- Holds the nose of the air cylinder that moves a router's tool magazine.
- Datum: the cylinder's axis. It runs parallel to a flat aluminium plate, 28 from its face.
- The cylinder's nose has an M22 x 1.5 thread, 22 long.
- Two M6 screws, 26 apart across the axis, come through the plate from behind and reach 10 past its face.
- The cylinder pushes and pulls with up to 0.3 kN, several thousand times a week.
- 300 a year.

The cylinder can screw straight into the block by its nose, which saves a nut and a flange. A thickness of 20 uses nearly all of the 22 thread.

The pull acts 28 off the plate and tries to tip the block over its 20 mm foot. With the screws in the middle of that foot, they share 0.3 x 28 / 10 = 0.84 kN, which M6 threads in aluminium carry easily. I tap them 15 deep, so the screws can't bottom.

The block is 50 x 44, sawn from extruded 6061 bar. That leaves 11 of metal on three sides of the large thread and 17 toward the plate. The small threads run in beside the large one, 5 clear of it. All holes are drilled in one jig.

CAD program (CadQuery, mm):

```python
"""Cylinder block."""

import cadquery as cq

AIR_NOSE = 22
NOSE_BLOCK = (50, 44, 20)
NOSE_BLOCK_SCREWS = (-13, 13)
MAGAZINE_CYLINDER = (28, -290, 262)  # the root of the cylinder's nose: off the plate's face, across, up

length, w, t = NOSE_BLOCK
out = MAGAZINE_CYLINDER[0]

block = (
    cq.Workplane("XY", origin=(out - length, 0, 0))
    .box(length, w, t, centered=(False, True, False))
    .faces(">Z")
    .workplane(origin=(0, 0, t))
    .hole(AIR_NOSE)
    .faces(">X")
    .workplane(origin=(out, 0, t / 2))
    .pushPoints([(y, 0) for y in NOSE_BLOCK_SCREWS])
    .hole(6, 15)
)

result = block
```
